Between the setting spring of a tie tool and the rod that the spring drives sits this piece, sliding 10.3 mm back and forth at each trip. The spring has 12.5 mm outside and 8.1 mm inside diameter, is 66 mm long as fitted and slender enough to bow, and pushes with 75 to 270 N. Taking the spring's front end as datum, the rod's 5 mm shoulder bears 3 mm ahead, with a 4.03 mm tenon 7 mm long behind it; a fixed rib stands 6 mm ahead, and the nut behind the spring comes as near as 50 mm. The tool should be light, and 3,000 are built a year.

The spring would bow in the grip, so the plunger guides it from inside with a stem. At 7.6 mm diameter the stem has 0.25 mm all round. It is 38 mm long, more than half of the fitted spring, and still stays 12 mm from the nut at the end of a trip.

A collar 12.5 mm in diameter and 3 mm thick takes the whole end of the spring and puts the rod's shoulder where it belongs. The tenon is pressed into a 4.00 mm reamed hole. That hole is 8.5 mm deep, so the shoulder seats before the tenon bottoms.

The load passes through the ring between 4 and 5 mm diameter: 270 / 7.1 = 38 MPa. Aluminium 6061-T6 carries that easily, and the piece weighs about 5 g, where steel would weigh 16 g. It is turned from bar.

The model, in CadQuery:

```python
"""Plunger. Its stem guides the setting spring"""

import cadquery as cq

CHAMFER = 0.3
DRILL_POINT = 0.6
NUT_AT = 18.5
NUT_LENGTH = 8
CUP = 1
SPRING_AT, PLUNGER_AT, PLUNGER_COLLAR, STEM_D, STEM = NUT_AT + NUT_LENGTH - CUP, 91.5, 3, 7.6, 38
TENON_D = 4
SEAT_DEPTH = 8.5
SETTING_SPRING = (2.2, 12.5, 20, 77, PLUNGER_AT - SPRING_AT)


def turned(points):
    """A round piece about z, from its half section (radius, z)."""
    return cq.Workplane("XZ").polyline(points).close().revolve(360, (0, 0, 0), (0, 1, 0))


def drilled(d, depth):
    return turned([(0, 0), (d / 2, 0), (d / 2, depth), (0, depth + DRILL_POINT * d / 2)])


r, stem = SETTING_SPRING[1] / 2, STEM_D / 2
plunger = turned([
    (0, -STEM),
    (stem - CHAMFER, -STEM),
    (stem, CHAMFER - STEM),
    (stem, 0),
    (r, 0),
    (r, PLUNGER_COLLAR - CHAMFER),
    (r - CHAMFER, PLUNGER_COLLAR),
    (0, PLUNGER_COLLAR),
])
seat = drilled(TENON_D, SEAT_DEPTH).rotate((0, 0, 0), (1, 0, 0), 180).translate((0, 0, PLUNGER_COLLAR))

result = plunger.cut(seat)
```
